This part closes the front of a vane motor, carries the rotor's front bearing and keeps three planet gears from sliding back. It sits in a 34 mm housing bore, and from its rear face, forward, the neighbours are: rotor and vanes turning 0.05 to 0.1 mm behind it at 26,000 rpm; a 10 mm spacer on the shaft up to 2 mm; an 8 × 16 × 5 ball bearing from 2 to 7 mm, its inner ring 10.6 mm outside; an M4 set screw from below at 4.5 mm, ending 16 mm from the axis; and, ending level at 13 mm, a 10 × 24 × 1 thrust washer inside the gear housing's clamping rim. A 2 mm pin from the liner enters 4 mm deep at 14.1 mm radius, 170 degrees anticlockwise from the right seen from behind. Air at 6.2 bar loads the bearing with up to 260 N; 1,000 a year.

Rotor and vanes run almost touching the rear face, so the plate is turned from case-hardening steel, hardened and ground.

It is 13 mm long, from the rotor to the clamping rim. The bearing slides in from the front through a 16.005 mm bore and rests on a shoulder. At 260 / (16 × 5) = 3.3 MPa the seat is lightly loaded. Behind the shoulder a 12 mm relief, 0.5 mm deep, keeps the plate off the turning inner ring; the last lip is 10.1 mm and would otherwise rub on it. That lip leaves only 0.05 mm round the spacer, which holds back air from the motor.

A recess of 24.1 mm, 1 mm deep, sinks the thrust washer level with the front face, so it takes no room from the planets.

The set screw lands on a flat 8 mm long and about 1 mm deep, which stops the plate from turning. A 2.1 mm hole takes the liner's pin and sets the liner's angle from the plate.

The model, in build123d:

```python
"""Front plate. z runs back from the front face to the rear face at 13, so a place given forward from the rear face is at 13 less that distance; y is up."""

from math import cos, radians, sin
from build123d import *

CUT = Mode.SUBTRACT


def steps(*parts, start=0):
    """A turned outline (z, diameter) from steps (diameter, length) and cones (from, to, length)."""
    points = []
    for *sizes, length in parts:
        points += [(start, sizes[0]), (start := round(start + length, 3), sizes[-1])]
    return list(dict.fromkeys(points))


def polar(r, angle):
    return r * cos(radians(angle)), r * sin(radians(angle))


PLAY = 0.04
SLIP_688 = 16.005
MOTOR_D = 34
FRONT_PLATE_L = 13
SEAL_ANGLE = 170
MOTOR_PIN = polar(14.1, SEAL_ANGLE)
PIN_HOLE = 2.1
PIN_DEPTH = 4.2
KEY_FLAT = 16
KEY_FLAT_L = 8
SPACER_D = 10
WASHER_D = 24
WASHER_T = 1
FRONT_PLATE_BORE = steps((WASHER_D + 0.1, WASHER_T), (SLIP_688, 10), (12, 0.5), (SPACER_D + 0.1, 1.5))


def half(outside, inside=()):
    """The half section of a turned piece."""
    inside = inside or [(outside[0][0], 0)]
    if inside[0][0] > outside[0][0]:
        inside = [(outside[0][0], 0), (inside[0][0], 0), *inside]
    if inside[-1][0] < outside[-1][0]:
        inside = [*inside, (inside[-1][0], 0), (outside[-1][0], 0)]
    return Face(Wire.make_polygon([(d / 2, 0, z) for z, d in dict.fromkeys([*outside, *inside[::-1]])]))


def turned(outside, inside=()):
    with BuildPart() as piece:
        revolve(half(outside, inside), Axis.Z)
    return piece.part


def bores(outline, places, plane=Plane.XY):
    """Cuts a stepped hole at each place of the plane, along its normal."""
    with Locations(*[plane.location * Pos(place) for place in places]):
        add(turned(outline), mode=CUT)


with BuildPart() as plate:
    revolve(half(steps((MOTOR_D - PLAY, FRONT_PLATE_L)), FRONT_PLATE_BORE), Axis.Z)
    bores(steps((PIN_HOLE, PIN_DEPTH), start=FRONT_PLATE_L - PIN_DEPTH), [MOTOR_PIN])
    with Locations((0, -KEY_FLAT, FRONT_PLATE_L)):
        Box(MOTOR_D, MOTOR_D, KEY_FLAT_L, align=(Align.CENTER, Align.MAX, Align.MAX), mode=CUT)

result = plate.part
```
